While a car's front module rides on its fixture, each lower suspension arm hangs loose and has to be held up. This part stands on a steel shelf 8 mm thick and carries the arm 82 mm above the shelf's top, with about 500 N straight down. The shelf has a 28.5 mm hole on the support's axis and two M6 threads, 24 mm to either side of it. Fitters in gloves set the part in from above, and below the shelf at least 200 mm are free. It gets knocks from aluminium arms in daily use. Eighty a year are wanted.

The load is small, 500 N on a 28 mm bar being under 1 MPa, so handling and wear decide the shape. The support is turned in one piece from C45, which takes knocks better than soft structural steel. A 64 mm flange, 8 mm thick, sits on the shelf and has two 6.6 mm holes, 48 mm apart. The M6 heads fit between the shank and the rim.

Above the flange's seat the bar rises 82 mm to the suspension arm. Below, it runs on for 152 mm, as a grip for setting the part in. The last 8 mm taper from 28 to 20 mm and find the 28.5 mm hole. The flange's upper rim and the top of the bar, where the car's arm lies, are chamfered by 1 mm. The flange's lower rim and the end of the grip have the same 1 mm chamfer, since hands touch them too: with the upper edges alone chamfered, these two would stay sharp.

CAD program (FreeCAD, mm):

```python
"""Arm support. Holds up the lower suspension arm; the shank below is a grip for setting it in."""

import math
import FreeCAD as App
import Part
from FreeCAD import Vector

SUPPORT_D = 28
SUPPORT_DOWN = 152
SUPPORT_UP = 82
SUPPORT_FLANGE = 65
SUPPORT_SCREWS = 48
SIDES = (-1, 1)
CLEAR = {3: 3.4, 4: 4.5, 5: 5.5, 6: 6.6, 8: 9, 10: 11}


def pair_x(span):
    return [(e * span / 2, 0) for e in SIDES]


def barrel(d, z0, z1):
    return Part.makeCylinder(d / 2, z1 - z0, Vector(0, 0, z0))


def cone(d0, d1, z0, z1):
    return Part.makeCone(d0 / 2, d1 / 2, z1 - z0, Vector(0, 0, z0))


def holes(part, d, points):
    """Through holes along z."""
    box = part.BoundBox
    drills = [Part.makeCylinder(d / 2, box.ZLength + 2, Vector(x, y, box.ZMin - 1)) for x, y in points]
    return part.cut(drills)


def lead_in(part, size, *rims):
    """Chamfers the round edges given as (diameter, z)."""
    rounds = [e for e in part.Edges if isinstance(e.Curve, Part.Circle) and math.hypot(e.Curve.Center.x, e.Curve.Center.y) < 0.01]
    return part.makeChamfer(size, [e for e in rounds for d, z in rims if abs(2 * e.Curve.Radius - d) + abs(e.Curve.Center.z - z) < 0.005])


support = barrel(SUPPORT_D, 8 - SUPPORT_DOWN, 0).multiFuse([
    cone(SUPPORT_D - 8, SUPPORT_D, -SUPPORT_DOWN, 8 - SUPPORT_DOWN),
    barrel(SUPPORT_FLANGE - 1, 0, 8),
    barrel(SUPPORT_D, 8, SUPPORT_UP),
]).removeSplitter()
support = lead_in(support, 1, (SUPPORT_D - 8, -SUPPORT_DOWN), (SUPPORT_FLANGE - 1, 0), (SUPPORT_FLANGE - 1, 8), (SUPPORT_D, SUPPORT_UP))
support = holes(support, CLEAR[6], pair_x(SUPPORT_SCREWS))

result = support
Part.show(result)
```
